Two motorcycle foot-control plates hang back to back on a counter stand. This piece joins them to the stand's front upright; the rear one ends free between the plates.

- The plates' backs are 40 mm apart. Each is held by one M8×16 cap screw on a common horizontal axis, with 5 mm of plate under the head.
- The upright is 15 mm in diameter and meets the piece midway between the plates, from below. Its top has an M5 thread 14 mm deep, and its top face lies 6.5 mm below the plates' screw axis.
- An M5×25 button screw, head 9.5 mm across, comes down from above into the upright.
- Each side weighs up to 0.8 kg, acting 60 mm behind the axis, so about 0.5 Nm tries to turn each plate.
- Used indoors and visible. Yearly need: 600.

A round bar 40 mm long sets the gap and gives each plate a square end face to clamp against. I use 16 mm aluminium, sawn, turned to length and polished.

One 6.8 mm hole is drilled right through, and each end is tapped M8, 14 mm deep. The cap screws reach in 11 mm. The threads stop 6 mm from the middle, clear of the 5.5 mm cross hole for the M5 screw.

A post and a screw head would rock on a round surface, so both sides of the cross hole are spot-faced 1.5 mm deep: 16 mm across below for the post, 10 mm above for the head. The lower face then lies 6.5 mm from the axis, as asked, on a flat about 9 mm wide. The M5×25 passes through 13 mm of bar and enters the post by 12 mm.

The part in CadQuery (millimetres):

```python
"""Cross spacer. Lies along x; tapped M8 at both ends, with flats for the post and its screw."""

import cadquery as cq

CLEAR = {5: 5.5, 6: 6.6, 8: 8.5}  # clearance holes
PITCH = {5: 0.8, 6: 1, 8: 1.25, 10: 1.5}
CROSS_D, CROSS_L, CROSS_THREAD, CROSS_SPOT, SCREW_SPOT_D, POST_SPOT_D = 16, 40, 14, 1.5, 10, 16


def core(d):
    return round(d - PITCH[d] + 0.01, 1)


bar = (
    cq.Workplane("YZ")
    .circle(CROSS_D / 2)
    .circle(core(8) / 2)
    .extrude(CROSS_L / 2, both=True)
)
for end in (">X", "<X"):
    bar = bar.faces(end).workplane().hole(8, CROSS_THREAD)
for plane, z, d in (("XY", CROSS_D / 2, SCREW_SPOT_D), ("YX", -CROSS_D / 2, POST_SPOT_D)):
    bar = bar.copyWorkplane(cq.Workplane(plane, origin=(0, 0, z))).cboreHole(
        CLEAR[5], d, CROSS_SPOT
    )

result = bar
```
